- Needed: the link between two servos in a toy robot's right shoulder, 3,000 a year.
- Datum: middle of the pitch servo, on its shaft. Outward is −x, back is +y, up is +z.
- Pitch servo: flat face 13.5 mm out, keyed shaft end to 18.5 mm, its round side up, with an M2 thread. Only this end is reachable. It turns 130° each way.
- Chest wall: 17.6 to 19.2 mm out, with a 12 mm high slot at the shaft, open to the back, so that the chest slides on from the front over the fitted yoke.
- Roll servo: shaft along y, 45 mm out and 4 mm up. Its case reaches from y = −13.5 to 13.5 and, at its side, in to 29.5 mm; keyed shaft ends at y = ±18.5, their round side toward the chest. Its two leads leave the case on the side toward the chest, at y = 7.8 and, with the arm hanging, 8 and 18 mm below the pitch shaft, and need room in to 26 mm there.
- A separate arm sits on the rear roll shaft end. Its front face is at y = 13.8, with a tapered channel 7 wide and 1.2 deep, open toward the chest, and an M2 bolt 26 mm out and 4 mm up.
- Loads: 0.78 N m peak about either shaft; 0.1 kg at the hand, 138 mm from the roll shaft; knocks when the robot falls.

The pitch shaft can be held at one end only, so a knock on the arm would bend it. Inside the chest I therefore give the yoke a 24 mm flange whose 3 mm rim runs 0.1 mm off the servo's face. In a fall the rim leans on the case at 12 mm radius, and otherwise it carries next to nothing.

An 11 mm neck passes the 12 mm slot. Outside the wall it widens to a 20 mm round that ends 28.5 mm out, 1 mm short of the roll servo, and from y = 3 back is cut to 26 mm for the leads. That round is cored, which also lets a driver reach the shaft screw.

The roll servo can be held at both ends. A plate in front has the socket for one, and a bar behind ends in a taper that fits the rear arm's channel, so the roll torque and inward knocks don't shear the bolt there. The channel is open toward the chest, so a pull outward is left to the bolt. The plate is 6.7 mm deep at the socket and cored to a 2.2 mm skin round it.

Glass-filled nylon, injection moulded, gives the stiffness and forms the drafted sockets directly.

CAD program (build123d, mm):

```python
"""Shoulder yoke right."""

import math
from build123d import *

DRAFT = 0.6
ROOM = 0.3
LEAN = math.tan(math.radians(DRAFT))
CLEAR_D = 2.3
SINK_D = 4.2
INSERT_D = 3
INSERT_DEPTH = 5
LEAD_IN = 0.3
SOCKET_GRIP = 0.015  # a side, at the floor of a drafted socket: it goes on by hand, its screw draws it home, and it pulls off again
SPIGOT_H = 1.2
TAPER = 10
CASE_HALF = 13.5
SHAFT_D = 6
SHAFT_FIT = 0.04
SHAFT_END = 18.5
END_FLATS = 4.5
HUB_FACE, HUB_D, HUB_FLOOR = CASE_HALF + ROOM, 11, 2


def polar(r, angle, centre=(0, 0)):
    return centre[0] + r * math.cos(math.radians(angle)), centre[1] + r * math.sin(math.radians(angle))


DISC_D, DISC_HOLES, DISC_CIRCLE, DISC_HOLE_D, DISC_FACE = 20, 8, 15, 1.6, 23
ARM_WAIST = 8
ROLL_REACH = 19
BAR_FROM, BAR_TO, BAR_W = 16.1, 22, 7  # section of a bar at its end, along and across its reach
YOKE_BAR_ANGLE = 180
SHOULDER_X = 36
SHOULDER_Z = 222
ROLL_X, ROLL_Z, ARM_OUT = 81, 226, 10
YOKE_DISC_FROM, YOKE_WEB_TO, YOKE_STEP_TO, YOKE_PLATE_L = 19.6, 28.5, 26, 21
FLANGE_D, FLANGE_TO, FLANGE_RIM, FLANGE_GAP = 24, 16.7, 3, 0.1  # inside the chest the yoke's greased flange leans on the module when the arm is knocked
PLANES = {"x": (Plane.YZ, Vector(1, 0, 0)), "y": (Plane.XZ, Vector(0, 1, 0)), "z": (Plane.XY, Vector(0, 0, 1))}
FAR = 300


def rect(u0, u1, v0, v1, r=0):
    with BuildSketch(mode=Mode.PRIVATE) as sketch:
        with Locations(((u0 + u1) / 2, (v0 + v1) / 2)):
            Rectangle(abs(u1 - u0), abs(v1 - v0))
        if r:
            fillet(sketch.vertices(), r)
    return sketch.sketch


def rounds(d, places=((0, 0),)):
    with BuildSketch(mode=Mode.PRIVATE) as sketch:
        with Locations(*places):
            Circle(d / 2)
    return sketch.sketch


def outline(*corners):
    """A closed outline; a corner of four numbers is reached on an arc through its first two."""
    edges, here = [], corners[0]
    for corner in [*corners[1:], corners[0]]:
        if len(corner) == 4:
            edges.append(Edge.make_three_point_arc(here, corner[:2], corner[2:]))
        elif math.dist(here, corner) > 1e-6:
            edges.append(Edge.make_line(here, corner))
        here = corner[-2:]
    face = Face(Wire(edges))
    return Sketch([face if face.normal_at().Z > 0 else -face])


def tool(axis, sketch, start, end, draft=0):
    """A sketch extruded along x (drawn in y, z), y (x, z) or z (x, y); with draft it narrows toward its end."""
    plane, unit = PLANES[axis]
    way, solids = unit * math.copysign(1, end - start), []
    for face in sketch.faces():
        solid = extrude(Pos(unit * start) * (plane * face), abs(end - start), dir=way, mode=Mode.PRIVATE).solid()
        sides = [side for side in solid.faces() if abs(side.normal_at().dot(way)) < 0.5]
        solids.append(solid.draft(sides, Plane(unit * start, z_dir=way), draft) if draft else solid)
    return Part(Compound(solids).wrapped)


def pad(axis, sketch, start, end, draft=0, mode=Mode.ADD):
    add(tool(axis, sketch, start, end, draft), mode=mode)


def pocket(axis, sketch, start, end, draft=0):
    pad(axis, sketch, start, end, draft, Mode.SUBTRACT)


def lead_in(axis, mouth_outline, mouth, way):
    pocket(axis, mouth_outline, mouth, mouth + math.copysign(LEAD_IN, way), 45)


def insert_holes(axis, places, face, way, depth=INSERT_DEPTH):
    pocket(axis, rounds(INSERT_D, places), face, face + way * depth)


def shaft_end(grown=0):
    """Section of a shaft end: three flats, and on +x the round side, by which a joint piece goes on one way only."""
    half, r = END_FLATS / 2 + grown, (SHAFT_D - SHAFT_FIT) / 2 + grown
    x = math.sqrt(r * r - half * half)
    return outline((-half, -half), (x, -half), (r, 0, x, half), (-half, half))


def push_socket(axis, section, place, mouth, floor, grip=SOCKET_GRIP):
    """A drafted socket with a lead-in for section(grown): free at its mouth, and without play at its floor."""
    grown = abs(floor - mouth) * LEAN - grip
    pocket(axis, place * section(grown), mouth, floor, DRAFT)
    lead_in(axis, place * section(grown + LEAD_IN), mouth, floor - mouth)


def shaft_socket(axis, mouth, way, at=(0, 0), turn=0):
    """The socket for a module's shaft end, its round side at that angle, with the hole for the M2 screw."""
    push_socket(axis, shaft_end, Pos(*at) * Rot(0, 0, turn), mouth, mouth + way * (SHAFT_END - HUB_FACE))
    pocket(axis, rounds(CLEAR_D, [at]), mouth, mouth + way * (DISC_FACE - HUB_FACE))


def bar_section(at, angle, grown=0, to=BAR_TO):
    return Pos(*at) * Rot(0, 0, angle) * rect(BAR_FROM - grown, to + grown, -BAR_W / 2 - grown, BAR_W / 2 + grown)


def roll_bar(at, angle, root, end):
    """The bar along y whose tapered end sits in the channel of a roll arm."""
    pad("y", bar_section(at, angle), end, root, -DRAFT)
    pad("y", bar_section(at, angle), end, end + SPIGOT_H, TAPER)
    insert_holes("y", [polar(ROLL_REACH, angle, at)], end + SPIGOT_H, -1)


def disc_holes(at=(0, 0), turn=0):
    return rounds(DISC_HOLE_D, [polar(DISC_CIRCLE / 2, turn + (k + 0.5) * 360 / DISC_HOLES, at) for k in range(DISC_HOLES)])


def yoke_plate():
    """The front plate in (x, z) from the pitch module: round about the roll axis, rising outward with the arm."""
    r = DISC_D / 2
    return Pos(*YOKE_ROLL) * Rot(0, 0, ARM_OUT) * outline((-YOKE_PLATE_L, -r), (0, -r), (r, 0, 0, r), (-YOKE_PLATE_L, r))


YOKE_ROLL = (ROLL_X - SHOULDER_X, ROLL_Z - SHOULDER_Z)
HUB_SEAT = SHAFT_END + HUB_FLOOR  # where a shaft screw's head bears
YOKE_FRONT, YOKE_CORE_D, YOKE_CORE_TO = -HUB_SEAT, 13, 22.5


def disc_coring(toward):
    """The hollow between a disc's hub and rim, less a spoke."""
    return rounds(DISC_D - 2.6) - rounds(HUB_D) - Rot(0, 0, toward) * rect(0, FAR, -ARM_WAIST / 2 - 0.6, ARM_WAIST / 2 + 0.6)


def make_shoulder_yoke_left():
    """Hangs on the pitch shaft (x), and forks the roll shaft (y) with a roll arm."""
    with BuildPart() as yoke:
        pad("x", rounds(FLANGE_D), HUB_FACE, FLANGE_TO + 1)
        pad("x", rounds(FLANGE_D) - rounds(FLANGE_D - 2 * FLANGE_RIM), HUB_FACE, CASE_HALF + FLANGE_GAP)
        pad("x", rounds(DISC_D), FLANGE_TO + 1, YOKE_WEB_TO)
        for way in (-1, 1):  # the neck that passes the chest's wall
            add(tool("y", rect(FLANGE_TO, YOKE_DISC_FROM, -FLANGE_D, FLANGE_D), 0, way * FLANGE_D, -DRAFT) - tool("x", rounds(HUB_D), 0, FAR), mode=Mode.SUBTRACT)
        pad("y", yoke_plate(), 0, YOKE_FRONT, DRAFT)
        # room for the upper arm and its leads, behind the plate
        pocket("z", outline((YOKE_WEB_TO, -HUB_FACE), (FAR, -HUB_FACE), (FAR, DISC_D), (YOKE_STEP_TO - 0.3, DISC_D), (YOKE_STEP_TO, 3), (YOKE_WEB_TO - 0.3, 0.5)), -FAR, FAR)
        roll_bar(YOKE_ROLL, YOKE_BAR_ANGLE, 0, HUB_FACE)
        pad("y", bar_section(YOKE_ROLL, YOKE_BAR_ANGLE, HUB_FACE * LEAN) & rect(YOKE_STEP_TO, FAR, -FAR, FAR), 0, -HUB_FACE, -DRAFT)  # its root runs on to the plate
        shaft_socket("x", HUB_FACE, 1, turn=90)
        pocket("x", rounds(YOKE_CORE_D), YOKE_WEB_TO + 1, YOKE_CORE_TO, 1)
        pocket("x", rounds(SINK_D + 0.2), YOKE_CORE_TO, HUB_SEAT)
        shaft_socket("y", -HUB_FACE, -1, YOKE_ROLL, YOKE_BAR_ANGLE)
        pocket("y", disc_holes(YOKE_ROLL, ARM_OUT), -HUB_FACE, YOKE_FRONT)
        hollows = Pos(*YOKE_ROLL) * Rot(0, 0, ARM_OUT) * (rect(-18, -DISC_D / 2 - 0.4, -8, 8, 1) + disc_coring(180))
        pocket("y", hollows & rect(YOKE_ROLL[0] - BAR_FROM + ROOM, FAR, -FAR, FAR), -HUB_FACE, YOKE_FRONT + 2.2, 1)
        # the disc's rim shows as a groove in the plate
        rim = rounds(DISC_D + 0.9, [YOKE_ROLL]) - rounds(DISC_D - 0.7, [YOKE_ROLL])
        pocket("y", rim & rect(0, YOKE_ROLL[0] + 2, -FAR, FAR), YOKE_FRONT, YOKE_FRONT + 0.6)
    return yoke.part


result = mirror(make_shoulder_yoke_left(), Plane.YZ)
```
